- This shaft hangs a manipulator's forearm from its elbow bracket, and turns by hand through 300°.
- Datum: the back face of the lower bearing, heights upward.
- Bearings: two taper roller bearings, 50 mm bore and 20 mm long inner rings, back faces at 0 and 96 mm. The rings' corner radius is 1.5 mm. A KM10 nut with a tab washer sets them from above.
- Seal: a lip for an 80 mm shaft, from 14 to 4 mm below the datum.
- Forearm: its 20 mm hub has its upper face 41 mm below the datum, a 25 mm centre bore, and eight M10 screws from below on a 96 mm circle, with a 10 mm dowel at 48 mm radius, midway between two of them. A flange under the hub is centred by the same bore.
- An 8 mm brake disc with a 117 mm bore lies on the hub, round this shaft's flange.
- A fixed lug hangs above the disc, beside this shaft's flange, from 62 mm radius outward.
- Load: 1.8 kN·m of tilt. 200 a year.

All the tilt passes through the 50 mm journal just above its shoulder: 1.8 kN·m/12,270 mm³ = 147 MPa, and the corner raises that. I therefore turn the spindle in one piece from toughened 42CrMo4, and grind a 1.2 mm fillet there, which still clears the bearing's 1.5 mm corner.

The lower journal is 50.02 mm, so its ring is pressed on. Above it the shaft is plain 50 mm, so the upper ring can slide while the nut sets the bearings. The M50 × 1.5 thread has a flat-bottomed slot for the washer's tab.

The flange is 116 mm across, 4 mm inside the lug and 0.5 mm inside the brake disc's bore, and 23 mm thick for full M10 threads. Class 10.9 screws at 65 N·m give about 32 kN each. Eight of them keep the joint shut up to 260 kN × 116/8 = 3.8 kN·m, twice the load. A 24.97 mm pilot reaches through the hub and 6 mm beyond, so it centres the forearm's flange too.

The part in FreeCAD (millimetres):

```python
"""Elbow spindle. z = 0 is the shoulder of its seal land. The hub's eight 10.9 screws, at 65 N m, keep its flange shut to twice the rated moment."""

import math
import FreeCAD as App
import Part
from FreeCAD import Vector

SLIP = 0.03  # comes off pins and pilots
JOURNAL_FIT = 0.02
DOWEL = 10
DOWEL_SLIP = DOWEL + 0.1
ELBOW_BEARING = {"bore": 50, "cone": 20}  # 30210
ELBOW_LOCK = {"thread": 50, "pitch": 1.5, "height": 11, "washer": 1.25, "key": 6, "tab": 2.5}  # DIN 981 nut with DIN 5406 tab washer, whose tab is key wide and tab deep
TAB_PLAY = 0.5  # all round a tab in its slot
ELBOW_SEAL = (80, 100, 10)
THREAD_PAST, JOURNAL_PAST = 3, 3  # a thread beyond its nut, a journal beyond its cone
PLATE = 20  # thickness of the forearm's hub
PILOT_LENGTH = 6
ELBOW_SHAFT_Z, ELBOW_SPAN, ELBOW_PILOT, ELBOW_HEAD_D, ELBOW_HEAD_T, ELBOW_SCREW_R = 14, 96, 25, 116, 23, 48
ELBOW_FILLET = 1.2  # between the spindle's journal and its shoulder, clear of the cone's corner
ELBOW_HUB_Z = -27


def around(radius, count, start=0):
    """Places on a bolt circle."""
    angles = [math.radians(start + 360 * k / count) for k in range(count)]
    return [Vector(radius * math.cos(a), radius * math.sin(a), 0) for a in angles]


ELBOW_HUB_SCREWS = around(ELBOW_SCREW_R, 8, 22.5)
FOREARM_DOWEL = around(ELBOW_SCREW_R, 1, 135)[0]


def journal_of(bearing):
    """The corners of the tight journal beside a spindle's shoulder."""
    return [(bearing["bore"] + JOURNAL_FIT, z) for z in (0, bearing["cone"] + JOURNAL_PAST)]


def profile(*corners):
    """The half section of a turned piece through corners (diameter, z), or (diameter, z, chamfer)."""
    points, sharp = [], [Vector(corner[0] / 2, 0, corner[1]) for corner in corners]
    for k, (at, corner) in enumerate(zip(sharp, corners)):
        if len(corner) > 2:
            for other in (sharp[k - 1], sharp[(k + 1) % len(sharp)]):
                along = other - at
                points.append(at + along * (corner[2] / along.Length))
        else:
            points.append(at)
    return Part.Face(Part.makePolygon(points + [points[0]]))


def spindle_tip(lock, span):
    return span + lock["washer"] + lock["height"] + THREAD_PAST


def thread_relief(lock, span):
    """Root diameter, and the z of its two walls."""
    return lock["thread"] - 1.5 * lock["pitch"], span - 2 - (4.15 if lock["pitch"] == 2 else 3), span - 2


def locked_end(lock, span):
    """The corners of a spindle's relief and thread, beyond the bearing whose back face is at span."""
    thread = lock["thread"]
    root, start, end = thread_relief(lock, span)
    return [(thread, start), (root, start), (root, end), (thread, end), (thread, spindle_tip(lock, span), 1.2)]


def tab_floor(lock):
    return lock["thread"] / 2 - lock["tab"] - TAB_PLAY


def keyway(floor, width, start, end):
    """A flat-bottomed slot along a spindle's +x side, straight from start to end, with round ends."""
    r = width / 2
    a, b = Vector(floor, -r, start), Vector(floor, r, start)
    c, d = Vector(floor, r, end), Vector(floor, -r, end)
    slot = Part.Wire([
        Part.Arc(a, Vector(floor, 0, start - r), b).toShape(),
        Part.LineSegment(b, c).toShape(),
        Part.Arc(c, Vector(floor, 0, end + r), d).toShape(),
        Part.LineSegment(d, a).toShape(),
    ])
    return Part.Face(slot).extrude(Vector(10, 0, 0))


def tab_slot(lock, span):
    return keyway(tab_floor(lock), lock["key"] + 2 * TAB_PLAY, span - TAB_PLAY, spindle_tip(lock, span) + 1)


face, pilot, land = ELBOW_HUB_Z - ELBOW_SHAFT_Z, ELBOW_PILOT - SLIP, ELBOW_SEAL[0]
end, back = face - PLATE - PILOT_LENGTH, face + ELBOW_HEAD_T
section = profile((0, end), (pilot, end, 1), (pilot, face), (ELBOW_HEAD_D, face, 0.5), (ELBOW_HEAD_D, back, 0.5), (land, back), (land, -2.5), (land - 8, 0),
                  *journal_of(ELBOW_BEARING), (ELBOW_BEARING["bore"], ELBOW_BEARING["cone"] + JOURNAL_PAST),
                  *locked_end(ELBOW_LOCK, ELBOW_SPAN), (0, spindle_tip(ELBOW_LOCK, ELBOW_SPAN)))
spindle = section.revolve(Vector(0, 0, 0), Vector(0, 0, 1), 360)

journal_r = (ELBOW_BEARING["bore"] + JOURNAL_FIT) / 2
shoulder = [e for e in spindle.Edges
            if isinstance(e.Curve, Part.Circle) and abs(e.Curve.Radius - journal_r) < 1e-4 and abs(e.Curve.Center.z) < 1e-4]
spindle = spindle.makeFillet(ELBOW_FILLET, shoulder)

spindle = spindle.cut(tab_slot(ELBOW_LOCK, ELBOW_SPAN))
for spots, d in ((ELBOW_HUB_SCREWS, 10), ([FOREARM_DOWEL], DOWEL_SLIP)):
    for spot in spots:
        spindle = spindle.cut(Part.makeCylinder(d / 2, ELBOW_HEAD_T + 2, spot + Vector(0, 0, face - 1)))

result = spindle
Part.show(result)
```
